Eight of these hold the two halves of a small helicopter's canopy off its frame, which makes 960 a year. Each stands on the outer face of a 2.5 mm frame plate, over a 4.5 mm hole. At the other end it meets a metal sleeve in a rubber grommet: the sleeve is 6 mm across with a 4.2 mm bore, the grommet's foot is 8.2 mm across, and both end 55.9 mm from the plate. The canopy comes off often for service, from outside. A hand may push sideways on the outer end with 50 N, and the machine works in rain and among farm chemicals.

This is a plain spacer with a thread in each end. I saw it from bright 9 mm aluminium bar, then face, chamfer and tap both ends on the lathe; the outside needs no other cut.

The length is 55.9 mm, so that the screw pulls the sleeve hard onto the post while the rubber stays free to give. A diameter of 9 mm leaves an end face 8 mm across inside the chamfers, enough to back the sleeve and nearly all of the grommet's foot.

A 50 N push makes 50 × 55.9 = 2.8 N m at the plate. The tapped section there sees about 41 MPa. To keep the foot from rocking on its 4 mm radius, the screw must clamp with 0.7 kN, which an M4 does easily.

Both ends have M4 threads 9 mm deep. The ends are alike, so the post can't be fitted the wrong way round. But nothing on a round post keeps it from turning: undoing the canopy's screw can unscrew the post from its frame screw instead, and that one can't be reached from outside. So I have the frame screw set with high-strength threadlocker, and the canopy's screw with low-strength at most, so that the canopy's screw always gives first. To change a post, its frame screw must first be heated.

The model, in build123d:

```python
"""Canopy post."""

import math
from build123d import *

PITCH = {2.5: 0.45, 3: 0.5, 4: 0.7, 5: 0.8, 6: 1.0, 8: 1.25, 10: 1.5}
FRAME_Y, PLATE = 38, 2.5
OUTER_Y = FRAME_Y + PLATE
CANOPY_WALL = 1.6
POST_PAD_Y = 100
GROMMET_LIP = 2
Y = Vector(0, 1, 0)
Z = Vector(0, 0, 1)


def path(corners, closed=False):
    """A wire through corners (point, radius); a corner with a radius is rounded."""
    points, edges, legs = [Vector(p) for p, _ in corners], [], []
    for k, (here, (_, radius)) in enumerate(zip(points, corners)):
        if radius:
            back, on = (points[k - 1] - here).normalized(), (points[(k + 1) % len(points)] - here).normalized()
            half = math.radians(back.get_angle(on)) / 2
            middle = here + (back + on).normalized() * radius * (1 / math.sin(half) - 1)
            legs.append((here + back * radius / math.tan(half), middle, here + on * radius / math.tan(half)))
        else:
            legs.append((here,))
    for leg, following in zip(legs, legs[1:] + (legs[:1] if closed else [None])):
        if len(leg) == 3:
            edges.append(Edge.make_three_point_arc(*leg))
        if following and (following[0] - leg[-1]).length > 1e-6:
            edges.append(Edge.make_line(leg[-1], following[0]))
    return Wire(edges)


def outline(corners):
    """A face on the XY plane from corners (x, y) or (x, y, radius)."""
    if sum(a[0] * b[1] - b[0] * a[1] for a, b in zip(corners, [*corners[1:], corners[0]])) < 0:
        corners = corners[::-1]
    return Face(path([(c[:2], c[2] if len(c) > 2 else 0) for c in corners], closed=True))


def turn(corners, axis=Axis.Z, mode=Mode.ADD):
    """Revolves a profile of (radius, height) corners about Z, or of (radius, x) corners about X."""
    plane = Plane.XZ if axis == Axis.Z else Plane(origin=(0, 0, 0), x_dir=Y, z_dir=-Z)
    revolve(plane * outline(corners), axis, mode=mode)


def rod(at, along, d, length):
    return Solid.make_cylinder(d / 2, length, Plane(at, z_dir=along))


def drill(at, along, d, depth, lead=0):
    add(rod(at, along, d, depth), mode=Mode.SUBTRACT)
    if lead:
        add(Solid.make_cone(d / 2 + lead, d / 2, lead, Plane(at, z_dir=along)), mode=Mode.SUBTRACT)


def tap(at, along, size, depth):
    """A blind tapped hole, with its tap drill three pitches deeper."""
    drill(at, along, size, depth)
    drill(at, along, size - PITCH[size], depth + 3 * PITCH[size])


length = POST_PAD_Y - CANOPY_WALL - GROMMET_LIP - OUTER_Y
with BuildPart() as part:
    turn([(0, 0), (4, 0), (4.5, 0.5), (4.5, length - 0.5), (4, length), (0, length)])
    tap((0, 0, 0), Z, 4, 9)  # frame screw, set with high-strength threadlocker
    tap((0, 0, length), -Z, 4, 9)  # canopy's screw, with low-strength threadlocker at most

result = part.part
```
